- Shears the front staple off a strip and drives it through 20 sheets.
- Datum: the driver arm's pivot. Distances run forwards, heights from the axis, with the arm at full stroke.
- Arm: a flat seat, 8.6 mm wide, at 8.2 mm height, facing down, from 35 to 68.2 mm. Two 3.6 mm rivets pass through it at 53.2 and 61.2 mm, and also hold a leaf spring under this part.
- Magazine: track 9.6 mm wide, nose wall 68.6 mm out, exit slot 0.65 mm. It turns on the arm's 3 mm pin, both in 3.1 mm holes. At full stroke the tip must be level with the magazine's underside, at -4.1 mm.
- Staple: crown 9.3 mm, wire 0.5 mm along the strip. The next staple must stay behind.
- A tongue, 3 mm wide and 0.5 mm thick, reaches through this part with its underside at 5.8 mm. At rest the arm stands 5° higher; there, and when the top opens, the blade must carry the tongue.
- Thrust 90 N, 20,000 times; 500,000 a year.

The blade must push on a 0.5 mm wire without touching the next one, so it is 0.35 mm thick. I stamp and bend it soft from 420 stainless, then harden it to 50 HRC. It needs no plating, which would wear off at the tip.

- **Shape:** an angle. The flange lies under the arm's seat, so the thrust goes straight into the arm and not through the rivets.
- **Bend:** 91.5° when free. At 90° the blade would stand 0.12 mm off the nose wall at full stroke and only 0.03 mm ahead of the next staple, and the 0.1 mm of play between arm and magazine could push it into that staple. Gap and play together take 0.22 mm, and 91° would set the free tip only 0.20 mm forward. 91.5° sets it 0.30 mm forward, so that it stays sprung against the nose wall whatever the play.
- **Width:** 9.2 mm in the track, just under the crown; 8.4 mm above it.
- **Window:** 3.4 mm wide, from -0.16 to 6.5 mm. Raised by 5° at 68.5 mm, its lower edge comes to 5.8 mm and meets the tongue. It ends 0.75 mm below the bend.
- **Strength:** the narrowest section carries 90 / (0.35 x 5.0) = 51 MPa. Taken as pinned at both ends over 12 mm, with the 5.8 mm of width that most of the window leaves, the blade buckles at about 280 N.

The model, in CadQuery:

```python
"""Driver blade."""

import cadquery as cq

MAG_Z = -4.1
NOSE_X = -68.6
ARM_T = 0.8
ARM_TOP = 9
ARM_ROOF = ARM_TOP - ARM_T
RIVET_XS = (-61.2, -53.2)
RIVET_HOLE = 3.7
BLADE_T, BLADE_R, BLADE_END, BLADE_W, BLADE_SHOULDER = 0.35, 0.6, -50, 9.2, 6
BLADE_X = -(NOSE_X ** 2 - MAG_Z ** 2) ** 0.5
BLADE_FREE = 1.5  # degrees past square: springs the tip against the nose wall
BLADE_WINDOW = (-0.16, 6.5, 3.4)  # bottom, top, width
LEAF_W = 8.4


bottom, top, width = BLADE_WINDOW
bend = BLADE_T + BLADE_R

# bent strip, drawn square in edge view
leaf = (
    cq.Workplane("XZ")
    .moveTo(BLADE_X, MAG_Z)
    .lineTo(BLADE_X, ARM_ROOF - bend)
    .tangentArcPoint((bend, bend))
    .lineTo(BLADE_END, ARM_ROOF)
    .lineTo(BLADE_END, ARM_ROOF - BLADE_T)
    .lineTo(BLADE_X + bend, ARM_ROOF - BLADE_T)
    .tangentArcPoint((-BLADE_R, -BLADE_R))
    .lineTo(BLADE_X + BLADE_T, MAG_Z)
    .close()
    .extrude(LEAF_W / 2, both=True)
)

wide = cq.Workplane("XY", origin=(BLADE_X, 0, MAG_Z)).box(
    BLADE_T, BLADE_W, BLADE_SHOULDER - MAG_Z, centered=(False, True, False)
)
window = cq.Workplane("XY", origin=(BLADE_X, 0, bottom)).box(
    BLADE_T, width, top - bottom, centered=(False, True, False)
)
rivet_holes = (
    cq.Workplane("XY", origin=(0, 0, ARM_ROOF))
    .pushPoints([(x, 0) for x in RIVET_XS])
    .circle(RIVET_HOLE / 2)
    .extrude(-BLADE_T)
)

square = leaf.union(wide).cut(window)

# open the bend: all below its centre swings forward
centre = (BLADE_X + bend, 0, ARM_ROOF - bend)
swing = (centre, (centre[0], 1, centre[2]), BLADE_FREE)
below = cq.Workplane("XY", origin=centre).rect(10, 20).extrude(-20)
leg = square.intersect(below)

result = square.cut(below.rotate(*swing)).union(leg.rotate(*swing)).cut(rivet_holes)
```
